This cover closes one upper side of a 694 mm long slide body and supports the edge of the steel strip that seals its top. Take y from the body's centre line and z from its mounting face.

Below, it stands on the base at z 33.3, where a groove 2.2 mm deep runs from y 51.3 to 53.4. Its outside is flush with the base at y 55. The strip reaches y 40.5, lies at z 51.5 and is held by a magnetic strip 3 × 1.5 mm. The moving carriage reaches y 47.5 up to z 41, y 43.5 up to z 47, and y 35 above that. The bearing housings, fixed inside both ends of the body, reach y 44 up to z 46 and stay within y 35 above that. A table passes over everything at z 52.5. A plate at each end is held by one M4 screw at y 48.5, z 45.5.

The loads are only the strip's pull and handling. We need 400 a year, and the opposite side uses 400 more of the same section, where fittings on the carriage reach y 50.5 between z 34 and 41.

With 800 lengths a year of one section, a die is worth having: 6063-T6, extruded, sawn, milled to length and anodised.

The section is an upside-down L. A 3.5 mm wall stands on the base with a 1.7 mm tongue in the groove, so no screws are needed along the seam. A 3 mm lid reaches in to y 36. That clears the carriage by 1 mm and gives the sealing strip 4.5 mm to lie on. The magnet sits flush in a groove 1.5 mm deep, which leaves 1.5 mm of lid below it.

The M4 threads are cut 12 mm deep into a screw port that runs the full length in the inner corner. A 1.6 mm slit keeps the port open, so the die needs no mandrel. The port's block stops 0.85 mm above the carriage's wide part, 1.35 mm beside its narrower one and 0.85 mm beside the bearing housings. A shallow flute runs along the outside.

The part in CadQuery (millimetres):

```python
"""Side cover."""

import cadquery as cq

PITCH = {2: 0.4, 3: 0.5, 4: 0.7, 5: 0.8, 6: 1}
BODY_L, BODY_W, BODY_H, SEAM_Z, EDGE_R, DIE_R = 694, 110, 51.5, 33.3, 2, 0.4
SIDE = BODY_W / 2
HIGH_FLUTE = (41.7, 46.4, 1.5)
COVER_WALL = 3.5
LID_T = 3
OPENING = 72
TONGUE_T = 1.7
TONGUE_H = 2
PORT_Y, PORT_Z, PORT_BOSS_D, PORT_SLIT, END_THREAD = 48.5, 45.5, 7.3, 1.6, 12
MAGNET_W, MAGNET_T, MAGNET_Y, MAGNET_PLAY = 3, 1.5, 38.7, 0.2


def outline(corners):
    """A sketch through corners (u, v, radius), counter-clockwise."""
    points = [c[:2] for c in corners]
    sketch = cq.Sketch().polygon(points + points[:1])
    for u, v, radius in corners:
        sketch = sketch.vertices(cq.selectors.NearestToPointSelector((u, v, 0))).fillet(radius).reset()
    return sketch


def flute(start, end, depth):
    return [(start, 0), (start, depth), (end, depth), (end, 0)]


def side_cover_section():
    inside, lid, foot = SIDE - COVER_WALL, BODY_H - LID_T, SEAM_Z - TONGUE_H
    boss_y, boss_z = PORT_Y - PORT_BOSS_D / 2, PORT_Z - PORT_BOSS_D / 2
    magnet = flute(MAGNET_Y + (MAGNET_W + MAGNET_PLAY) / 2, MAGNET_Y - (MAGNET_W + MAGNET_PLAY) / 2, MAGNET_T)
    corners = [(inside, foot, DIE_R), (inside + TONGUE_T, foot, DIE_R), (inside + TONGUE_T, SEAM_Z, DIE_R), (SIDE, SEAM_Z, DIE_R),
               *[(SIDE - into, z, DIE_R) for z, into in flute(*HIGH_FLUTE)], (SIDE, BODY_H, EDGE_R),
               *[(y, BODY_H - into, DIE_R) for y, into in magnet], (OPENING / 2, BODY_H, DIE_R), (OPENING / 2, lid, DIE_R),
               (boss_y, lid, 1), (boss_y, boss_z, EDGE_R), (inside, boss_z, DIE_R)]
    return (
        outline(corners)
        .push([(PORT_Y, PORT_Z)])
        .circle((4 - PITCH[4]) / 2, mode="s")
        .reset()
        .push([(PORT_Y, PORT_Z - PORT_BOSS_D / 2)])
        .rect(PORT_SLIT, PORT_BOSS_D, mode="s")
        .reset()
    )


cover = cq.Workplane("YZ").placeSketch(side_cover_section()).extrude(BODY_L)
for x in (0, BODY_L - END_THREAD):
    cover = cover.cut(
        cq.Workplane("YZ", origin=(x, PORT_Y, PORT_Z)).circle(4 / 2).extrude(END_THREAD)
    )

result = cover
```
